- Mounts a small DC motor inside a pool robot's sealed pod, and clamps a metal seal carrier above it.
- Datum: the motor's axis.
- Motor, below: can 36 mm across, 38.5 mm over its flux ring; 13 mm pilot, 4 mm high; two M3 holes 25 mm apart, 5 mm deep. It weighs 245 g with its rotor.
- Carrier, above: 38 mm across, flat, with pockets 6.5 mm wide and 3 mm deep over the motor's screws. It must be pressed up against an O-ring.
- Housing: three plastic posts on a radius of 22.5 mm, at 90, 210 and 330° from the line of the M3 holes. They take 2.9 mm thread-forming screws from below, and end level with the carrier's underside.
- The housing's bore has a radius of 28 mm.
- 13 W of motor heat must pass to the carrier. Peak torque: 0.135 N·m.
- Dry air. 50,000 a year.

Everything here meets on two parallel planes, so a flat plate is enough. A compound die stamps its outline and holes in one stroke, which keeps the holes true to each other.

- Galvanised steel, 1.5 mm thick, is stiff enough to clamp the carrier, and zinc will do in dry air.
- It also conducts the heat. Over the motor's face, about 720 mm², 13 W across 1.5 mm of steel costs roughly 0.5 K. Paste on both faces fills the joints.
- The disc has a radius of 27.5 mm, which leaves 0.5 mm in the housing and 3.4 mm of steel outside the outer holes.
- A 13.1 mm hole passes the pilot, so the carrier can centre on it directly.
- Two 3.4 mm holes take the motor's screws, whose heads lie in the carrier's pockets.
- Three 3.2 mm holes take the housing's screws. They sit outside the motor's can, so a driver reaches them from below.

The model, in CadQuery:

```python
"""Motor plate."""

import math
import cadquery as cq

CLEAR_R = 1.6
MOTOR_PILOT_R = 6.5
MOTOR_HOLES = 25
MOUNT_ANGLES = (90, 210, 330)
MOTOR_PLATE_R, MOTOR_PLATE_T, PLATE_CIRCLE = 27.5, 1.5, 22.5


def polar(r, angle):
    return (r * math.cos(math.radians(angle)), r * math.sin(math.radians(angle)))


def motor_plate_holes():
    """(diameter, x, y): the 555 motor's pilot and two M3 screws, and three screws to the housing."""
    return [(2 * MOTOR_PILOT_R + 0.1, 0, 0), (3.4, MOTOR_HOLES / 2, 0), (3.4, -MOTOR_HOLES / 2, 0), *((2 * CLEAR_R, *polar(PLATE_CIRCLE, a)) for a in MOUNT_ANGLES)]


def make_motor_plate():
    plate = cq.Workplane("XY").circle(MOTOR_PLATE_R)
    for d, x, y in motor_plate_holes():
        plate = plate.moveTo(x, y).circle(d / 2)
    return plate.extrude(MOTOR_PLATE_T)


result = make_motor_plate()
```
